A plush bird carries a 56 g drive in a cloth pocket in its back. Design the right half of the cushion that fills the body round it and holds the pocket open. 100,000 a year.

Sizes are from the centre plane, the floor and a cross plane, forward positive. The body cloth has room for 44 mm sideways and from 1 to 63 mm height at its fullest. The head starts at 35 mm forward, the wing at 41 mm sideways. A feather binding fills the last 9 mm before the tail seam at 78 mm rearward. The pocket is about 19.5 mm to the side, and at 28 mm height it runs from 22 mm forward to 54 mm rearward, but at 45 mm height from 28 mm forward, as the drive tips up for charging, to 69 mm rearward, where it narrows to a point under the zip's rear end; its floor rises from about 4.5 mm height in front to 6.5 mm at the rear.

A wing lever leaves the pocket at 12 mm forward, in a cloth funnel about 18 mm across. It pivots 8 mm sideways and 20 mm up, and swings 25° up and 11° down. Nothing may drag on it. The zip's front hem needs free space under it.

Loose fibre would be lighter, but it would drift into the lever's path. Soft foam, risen in a closed mould, keeps its gaps where they are needed. The cushion is split on the centre plane, so each half slips round the pocket from its own side, and the mould parts on the same plane.

The outside follows the body cloth. The pocket is hollowed out with 1 mm to spare for cloth. For the lever a slot 22 mm wide runs out through the side, from 11 to 47 mm height, with rounded corners, and near the wing it opens to full height so that the root stays limp. Foam is also left out above 52 mm height under the zip's front hem, and below 15 mm under the pocket, where only a thin layer would remain. The rear ends 69 mm back, clear of the feather binding.

CAD program (build123d, mm):

```python
"""Right body filling."""

import functools
import math
from build123d import *

PLUSH = 1.0
NECK = 35
TAIL = -78
WING_ROOT = 41
TIP_R = {"wing": 3, "beak": 2}
BODY = [(-82, -5, 5, 28, 30, 32, 2.2), (-78, -6.5, 6.5, 27.5, 30, 32.5, 2.2), (-75, -15, 15, 22, 33, 41, 2.2), (-67, -25, 25, 13, 37, 48, 2.2),
        (-54, -32, 32, 4, 39, 52, 2.3), (-37, -38, 38, 1, 38, 55, 2.3), (-20, -43.5, 43.5, 0.5, 34, 58, 2.3), (0, -45, 45, 0, 31, 62, 2.2),
        (15, -44, 44, 0.5, 30, 64, 2.2), (27, -39, 39, 4, 31, 62, 2.2), (35, -33.5, 33.5, 9, 32, 58, 2.1), (41, -30, 30, 14, 33, 55, 2.1)]
HEAD = [(29, -33, 33, 9.5, 32, 57, 2.1), (35, -33, 33, 9.5, 32, 57.5, 2.1), (45, -31, 31, 11, 34, 58.5, 2.1), (54, -27, 27, 13.5, 35, 57.5, 2.1),
        (64, -22, 22, 17, 36, 54, 2.1), (72, -18.5, 18.5, 20, 37, 52, 2.1), (80, -16, 16, 23, 37, 51, 2.1), (85, -11.5, 11.5, 26, 36, 46, 2.1), (88, -6, 6, 31, 36, 41, 2)]
BEAK = [(81, -11.5, 11.5, 25.5, 33, 46, 2.1), (85, -11, 11, 26, 33, 45, 2.1), (96, -9, 9, 27, 32, 41.5, 2.1), (102.5, -6.5, 6.5, 28, 32, 38.5, 2), (105, -3, 3, 30, 32.5, 35, 2)]
WING = [(35, -32, 24, -16, -1, 16, 2), (41, -31, 23, -15, -1, 14.5, 2), (52, -31, 23, -12.5, -2, 12.5, 2.3), (73, -24, 24.5, -11, -3, 12, 2.4),
        (97, -13, 26, -11, -3, 11, 2.4), (110, -4, 24, -10, -3, 9, 2.3), (117, 2, 20, -7, -2, 6, 2.1), (120, 7, 15, -4, -1, 2, 2)]  # heights from its seam
POCKET = [(4.5, [(0, 17), (8, 17), (13.5, 14), (14.5, 3), (14.5, -12), (14.5, -28), (13.5, -42), (10, -46.5), (4.5, -47), (0, -47)]),
          (14, [(0, 20), (10, 20.5), (17, 18), (18.5, 4), (18.5, -14), (18.5, -31), (18.5, -45.5), (13, -50), (6, -50.5), (0, -50.5)]),
          (28, [(0, 22), (10, 22), (17.5, 18.5), (19.5, 4), (19.5, -15), (19.5, -32), (19, -46), (13.5, -51.5), (6, -53.5), (0, -54)]),
          (43, [(0, 28), (10, 27), (17, 18), (19, 3), (19, -16), (19, -32), (17, -45), (9, -53), (4.5, -63), (0, -70)]),
          (70, [(0, 1), (8, 0), (14, -5), (18.5, -11), (19, -21), (18.5, -31), (12, -40), (4.5, -50), (3, -63), (0, -71)])]
TROUGH_R = 8.3
HEM_ROOM, KEEL_ROOM = (22, 24, 52), (16, (-53, 18), 15)
SWING_W, SWING_Z, LIMP_FROM = 22, (11, 47), 28
FILLED_FROM = 54
BINDING_L = 9
STOWED = 2
PADDLES = (0, 12, 26)  # the line of the wing levers' outer ends when level, about which the drive tips and the pocket is sloped
POCKET_PLACE = Pos(*PADDLES) * Rot(-STOWED, 0, 0) * Pos(*PADDLES).inverse()


def stations(rows, count):
    """Rows at even steps, on a smooth curve that passes through the given ones and never overshoots them."""
    steps = [math.dist(a[:6], b[:6]) for a, b in zip(rows, rows[1:])]
    rates = [[(v - u) / h for u, v in zip(a, b)] for a, b, h in zip(rows, rows[1:], steps)]
    slopes = [rates[0], *([2 * p * q / (p + q) if p * q > 0 else 0 for p, q in zip(a, b)] for a, b in zip(rates, rates[1:])), rates[-1]]
    for i in range(count):
        s, k = i * sum(steps) / (count - 1), 0
        while k < len(steps) - 1 and s > steps[k]:
            s, k = s - steps[k], k + 1
        t, h = s / steps[k], steps[k]
        yield [(1 + 2 * t) * (1 - t) ** 2 * a + t * (1 - t) ** 2 * h * p + t * t * (3 - 2 * t) * b + t * t * (t - 1) * h * q
               for a, b, p, q in zip(rows[k], rows[k + 1], slopes[k], slopes[k + 1])]


def ring(row, along, count=20):
    """Points round one row's section."""
    place, start, end, low, widest, high, fullness = row
    points = []
    for k in range(count):
        angle = math.tau * (k - 2.5) / count
        c, s = math.cos(angle), math.sin(angle)
        r = (abs(c) ** fullness + abs(s) ** fullness) ** (-1 / fullness)
        across, z = (start + end + (end - start) * r * c) / 2, widest + r * s * (high - widest if s > 0 else widest - low)
        points.append(Vector(place, across, z) if along == "x" else Vector(-across, place, z))
    return points


def skinned(rings, inset, way):
    """A smooth solid through rings of points that follow each other along way, drawn in all over by inset."""
    wires, last = [], len(rings) - 1
    for i, points in enumerate(rings):
        behind, ahead = rings[max(i - 1, 0)], rings[min(i + 1, last)]
        rounds = [(points[(k + 1) % len(points)] - p).normalized() + (p - points[k - 1]).normalized() for k, p in enumerate(points)]
        points = [p - inset * r.cross(a - b).normalized() for p, r, a, b in zip(points, rounds, ahead, behind)]
        if i in (0, last):
            level = rings[i][0].dot(way) + (-inset if i else inset)
            points = [p + way * (level - p.dot(way)) for p in points]
        wires.append(Wire([Edge.make_spline(points, periodic=True, parameters=list(range(len(points) + 1)))]))
    return Solid.make_loft(wires)


@functools.cache
def stuffed(name, inset=0.0):
    """The outside of body, head, beak or right wing; with inset, what lies that far under it."""
    rows, along, count = {"body": (BODY, "y", 22), "head": (HEAD, "y", 14), "beak": (BEAK, "y", 10), "wing": (WING, "x", 20)}[name]
    way = Vector(1, 0, 0) if along == "x" else Vector(0, 1, 0)
    shape = skinned([ring(row, along) for row in stations(rows, count)], inset, way)
    if name in TIP_R and not inset:
        return shape.fillet(TIP_R[name], shape.faces().sort_by(Axis((0, 0, 0), way))[-1].edges())
    return shape


@functools.cache
def pocket(grow=0.0):
    """The room that the module lies in, grown all over."""
    rows = stations([(z, *[v for spot in half for v in spot]) for z, half in POCKET], 18)
    halves = [(z, list(zip(flat[::2], flat[1::2]))) for z, *flat in rows]
    rings = [[Vector(x, y, z) for x, y in half[:0:-1]] + [Vector(-x, y, z) for x, y in half[:-1]] for z, half in halves]
    return POCKET_PLACE * skinned([points[4:] + points[:4] for points in rings], -grow, Vector(0, 0, 1))


def between(x=(-200, 200), y=(-200, 200), z=(-200, 200)):
    """The room between seams."""
    return Solid.make_box(x[1] - x[0], y[1] - y[0], z[1] - z[0], Plane((x[0], y[0], z[0])))


def filled_half():
    """The room inside the right half of the body, short of the feathers' binding and of the limp wing root."""
    wing_root = between((LIMP_FROM, FILLED_FROM), (PADDLES[1] - SWING_W / 2 - 1, PADDLES[1] + SWING_W / 2 + 1))
    return (stuffed("body", PLUSH) & between((0, WING_ROOT), (TAIL + BINDING_L, NECK))) - wing_root


def unfilled():
    """What the lining, the right lever, the zip's front hem and the module's bed take of it."""
    hem = between((-1, HEM_ROOM[0]), (-PADDLES[1], HEM_ROOM[1]), (HEM_ROOM[2], 100))
    keel = between((-1, KEEL_ROOM[0]), KEEL_ROOM[1], (-1, KEEL_ROOM[2]))
    with BuildPart(mode=Mode.PRIVATE) as swing:
        with BuildSketch(Plane.YZ.offset(-1)):
            with Locations((PADDLES[1], sum(SWING_Z) / 2)):
                RectangleRounded(SWING_W, SWING_Z[1] - SWING_Z[0], TROUGH_R)
        extrude(amount=FILLED_FROM)
    return pocket(PLUSH) + [swing.part, hem, keel]


@functools.cache
def make_right_body_filling():
    """Half the cushion that holds the pocket open."""
    with BuildPart() as part:
        add(filled_half())
        add(unfilled(), mode=Mode.SUBTRACT)
    return part.part


result = make_right_body_filling()
```
